- Holds three sockets in a motor's terminal box, while cables are plugged in and pulled out.
- Datum: the metal floor's top face and the box's middle, x toward the plugs.
- Floor: a window 68.8 x 35.8 at the top face, and M3 threads at (-8, ±23). Screw heads of 7 mm stand at (-18, ±23).
- Sockets: 20 long, from x -20 to 0, side by side at y 12, 0 and -12. Each has a split foot, 10 x 3.6, at its middle. The foot's barbs, 0.45 wide, catch 6.05 below the socket.
- The motor's leads loop down through the window behind x -20, and pass 7.9 below the datum. Only the earth lead rises on its way forward, from under the socket at y 12: to 6.9 below at x -7, and 4.9 below at x 3, where it crosses the middle.
- 400 V mains drive, up to 100 °C; it must not feed a flame.
- Quantity: 6,000 a year.

The sockets need an insulating bridge over the window that they can snap into. Glass-filled PA6 of V0 grade stays stiff when warm and does not feed a flame. One moulding does it with no loose parts.

The plate is 22 x 38 and 2 thick, so it rests on the floor 1.1 mm beyond each side of the window and clears the screw heads by 0.5. It ends at x -20, flush with the sockets, which leaves the window behind free for the leads. A narrow arm, 7.5 wide, reaches out to the two M3 screws.

The feet need 6 mm of depth, but a plate that thick would sink and waste material. Three collars with 1.5 mm walls hang 4 mm below instead, and stay 3.9 mm above the leads, and over 2 mm above the rising earth lead. Their openings are 10.1 x 3.7 at the bottom and widen upward by 0.6°, which frees the mould and guides the foot in.

CAD program (CadQuery, mm):

```python
"""Terminal carrier. A bridge over the base's window; the leads rise behind it, and the sockets' feet snap into its three collars."""

import math

import cadquery as cq

CLEARANCE = {3: 3.4, 4: 4.5, 5: 5.5}
CARRIER_SCREWS = [(-8, -23), (-8, 23)]
WAY_Y = 12
CARRIER_X, CARRIER_L, CARRIER_W, CARRIER_T, COLLAR_WALL, COLLAR_H = -9, 22, 38, 2, 1.5, 4
SOCKET_L = 20
FOOT_L = 10
FOOT_W = 3.6
POWER_SOCKET, BRAKE_SOCKET, SIGNAL_SOCKET = (WAY_Y, 14, 13, 2, 5.7), (0, 8, 8, 2, 3), (-WAY_Y, 14, 8, 5, 2)
SOCKETS = (POWER_SOCKET, BRAKE_SOCKET, SIGNAL_SOCKET)
FOOT_PLACES = [(-SOCKET_L / 2, size[0]) for size in SOCKETS]

carrier = (
    cq.Workplane("XY")
    .center(CARRIER_X, 0)
    .rect(CARRIER_L, CARRIER_W)
    .extrude(CARRIER_T)
    .edges("|Z")
    .fillet(2)
)
screw_bar = (
    cq.Workplane("XY")
    .center(CARRIER_SCREWS[0][0], 0)
    .slot2D(2 * CARRIER_SCREWS[1][1] + 7.5, 7.5, 90)
    .extrude(CARRIER_T)
)
carrier = carrier.union(screw_bar)

collar_l = FOOT_L + 2 * COLLAR_WALL + 0.2
collar_w = FOOT_W + 2 * COLLAR_WALL + 0.2
draft = COLLAR_H * math.tan(math.radians(1))
collar_top = cq.Sketch().rect(collar_l, collar_w).vertices().fillet(1.5)
collar_foot = cq.Sketch().rect(collar_l - 2 * draft, collar_w - 2 * draft).vertices().fillet(1.5 - draft)
collar = (
    cq.Workplane("XY")
    .placeSketch(collar_top, collar_foot.moved(cq.Location((0, 0, -COLLAR_H))))
    .loft()
)
for x, y in FOOT_PLACES:
    carrier = carrier.union(collar.translate((x, y, 0)))

pockets = (
    cq.Workplane("XY")
    .workplane(offset=-COLLAR_H)
    .pushPoints(FOOT_PLACES)
    .rect(FOOT_L + 0.1, FOOT_W + 0.1)
    .extrude(COLLAR_H + CARRIER_T, taper=-0.6)
)
carrier = carrier.cut(pockets)

carrier = (
    carrier.faces(">Z")
    .workplane(origin=(0, 0, 0))
    .pushPoints(CARRIER_SCREWS)
    .hole(CLEARANCE[3])
)

result = carrier
```
